- Ties together two flat struts that push a patient's calf from both sides. The struts' lower pins rest loosely in a carriage, and this part keeps them from working outward.
- Datum: the ankle hub axis, at the middle between the struts.
- Struts: 4.76 mm steel, inner faces 213.5 mm apart, each with a 6.6 mm hole 87 mm from the datum.
- Room: a swinging foot support needs everything within 77 mm of the datum.
- Load: 132 N sideways, the leg's weight leaning on one strut.
- It must come out with hand tools, since the struts can't be removed before it.
- Seen and wiped. 800 a year.

The rod sets the struts' spacing as well as holding them in, so it butts against both inner faces and is cut to 213.5 mm. A screw through each strut draws it tight.

The 6.6 mm holes call for M6. Each end is threaded 14 mm deep, so a 16 mm screw, with 11 mm left past the strut, never bottoms. A diameter of 10 mm leaves 2 mm of wall round the thread and a flat shoulder round the strut's hole. It also stays 5 mm clear of the foot support's space.

Strength doesn't decide anything: 132 N over 50 mm² is under 3 MPa. That allows aluminium, which is light on a moving part and takes an anodised finish. It is plain bar, faced, chamfered by 0.5 mm and tapped on the lathe.

CAD program (OpenSCAD, mm):

```openscad
// Tie rod. The origin is the rod's middle, 87 mm from the ankle hub axis; z runs along the rod, from strut to strut.

$fn = 96;
eps = 0.01;

PITCH = 1;      // M6
TAP_DEEP = 14;  // blind threads
EDGE = 0.5;
RAIL_Y = 123;
HUB_W = 23;
STRUT_T = 4.76;
TIE_D = 10;
TIE_THREAD = 6;
STRUT_Y = RAIL_Y - HUB_W / 2 - STRUT_T;  // inner face

length = 2 * STRUT_Y;

// A flat-bottomed hole below the origin.
module bored(d, depth) {
    translate([0, 0, -depth])
        cylinder(d = d, h = depth + eps);
}

// A blind hole that ends in the drill's point.
module drilled(d, depth) {
    rotate_extrude()
        polygon([
            [0, -depth - d / 2 / tan(59)],
            [d / 2, -depth],
            [d / 2, eps],
            [0, eps]
        ]);
}

// The hole for a blind thread is three pitches deeper.
module tapped(d) {
    drilled(d - PITCH, TAP_DEEP + 3 * PITCH);
    bored(d, TAP_DEEP);
}

// A round bar with chamfered ends.
module bar(d, length) {
    rotate_extrude()
        polygon([
            [0, -length / 2],
            [d / 2 - EDGE, -length / 2],
            [d / 2, -length / 2 + EDGE],
            [d / 2, length / 2 - EDGE],
            [d / 2 - EDGE, length / 2],
            [0, length / 2]
        ]);
}

difference() {
    bar(TIE_D, length);
    for (a = [0, 180])
        rotate([a, 0, 0])
            translate([0, 0, length / 2])
                tapped(TIE_THREAD);
}
```
